Two hollow shafts meet end to end in a robot's forearm, and the front one must pull out when the wrist is removed. Join them so that they turn together.

Take the joint's rear end as zero. The rear shaft is Ø25, ends at 28 mm and has six spline grooves, 3 wide and 1.5 deep, over its last 18 mm. The front shaft is Ø20, begins at 82 mm and has six grooves, 3 wide and 1.2 deep, over its first 23 mm. Your part stays on the rear shaft.

Between the shafts, from 31 to 79 mm, another joint of Ø21 turns at a different speed. Yours must be slid on over it from the front. It then has to pass through a splined bore, 32.5 mm across its six teeth and 35.1 mm between them, into a Ø36 space that runs from −3 to 106 mm.

Torque peaks at 21 N m, at 3,600 rpm. Greased, enclosed. 1,500 a year.

A sleeve with internal splines at both ends does it, 103 mm long. I turn it from tempered 42CrMo4 and broach the splines, so nothing is hardened afterwards and nothing warps.

The outside is Ø32, the most that passes the 32.5 mm bore. The rear splines have a 22.5 mm bore, which clears the Ø21 joint as the sleeve slides on. Between the two sets a Ø26 relief gives that joint 2.5 mm of air all round and takes the broach's chips. The 3 mm wall there sees only 6 MPa.

At the front, 21 mm of engagement on an 18 mm bore puts about 18 MPa on the flanks, low enough for parts that slide apart. Behind the rear splines, six lands at Ø25.02 pilot the sleeve on the plain shaft for 10 mm. An M4 set screw in that length keeps it there when the wrist comes off. The screw is 4 mm long and stands 0.5 mm out of the 3.5 mm wall, so turn the sleeve until it goes in between the teeth of the 32.5 mm bore.

The part in FreeCAD (millimetres):

```python
"""A5 coupling, along z. Its rear end, the brief's zero, lies at z = 502."""

import FreeCAD as App
import Part
from FreeCAD import Vector

UP = Vector(0, 0, 1)
SLIP = 0.02  # H7 bore of a keyed hub
SPLINE_COUNT, SPLINE_W, SPLINE_PLAY = 6, 3, 0.05  # flank centred and greased; straight flanks, since hardened shafting is milled and not hobbed
SPLINE_SIZES = {20: (1.2, 18), 25: (1.5, 22.5)}  # depth of the shaft's grooves, bore of the hub

SHAFT_5 = (25, 15, -190, 530)
INPUT_5 = (20, 14, 584, 841)
ENGAGED = 18
ENGAGED_5 = 21
SLEEVE_PILOT = 10


def turned(points):
    """Revolves a section (radius, height) about z."""
    corners = [Vector(r, 0, z) for r, z in points]
    return Part.Face(Part.makePolygon(corners + corners[:1])).revolve(Vector(), UP, 360)


def hub_profile(d, low, high):
    depth, width = SPLINE_SIZES[d][0], SPLINE_W - SPLINE_PLAY
    tooth = Part.makeBox(2 * depth, width, high - low, Vector(d / 2 - depth, -width / 2, low))
    teeth = [tooth.rotated(Vector(), UP, 90 + i * 360 / SPLINE_COUNT) for i in range(SPLINE_COUNT)]
    return Part.makeCylinder(d / 2 + 0.05, high - low, Vector(0, 0, low)).cut(teeth)


# A splined sleeve, piloted and set-screwed on a long shaft; its mouth takes a short shaft of the wrist.
d = 32
shaft_d, rear_high = SHAFT_5[0], SHAFT_5[3]
rear_low = rear_high - ENGAGED
mouth_d, mouth_low = INPUT_5[0], INPUT_5[2]
low, high = rear_low - SLEEVE_PILOT, mouth_low + ENGAGED_5

r = d / 2
pilot = (shaft_d + SLIP) / 2
rear_bore = SPLINE_SIZES[shaft_d][1] / 2
mouth_bore = SPLINE_SIZES[mouth_d][1] / 2

outside = [(r - 0.5, low), (r, low + 0.5), (r, high - 0.5), (r - 0.5, high)]
inside = [
    (pilot + 1, low), (pilot, low + 1), (pilot, rear_low),
    (rear_bore, rear_low), (rear_bore, mouth_low),
    (mouth_bore, mouth_low), (mouth_bore, high - 1), (mouth_bore + 1, high),
]
sleeve = turned(outside + inside[::-1])

# Another sleeve turns inside it, in a relief that also takes the broach's chips.
relief = Part.makeCylinder((shaft_d + 1) / 2, mouth_low - rear_high, Vector(0, 0, rear_high))
sleeve = sleeve.cut(relief)

screw_depth = (d - shaft_d) / 2 + 2
screw = Part.makeCylinder(4 / 2, screw_depth + 1, Vector(r + 1, 0, low + SLEEVE_PILOT / 2), Vector(-1, 0, 0))
sleeve = sleeve.cut(screw)

sleeve = sleeve.cut(hub_profile(shaft_d, low, rear_high))
sleeve = sleeve.cut(hub_profile(mouth_d, low, high))

result = sleeve.removeSplitter()
Part.show(result)
```
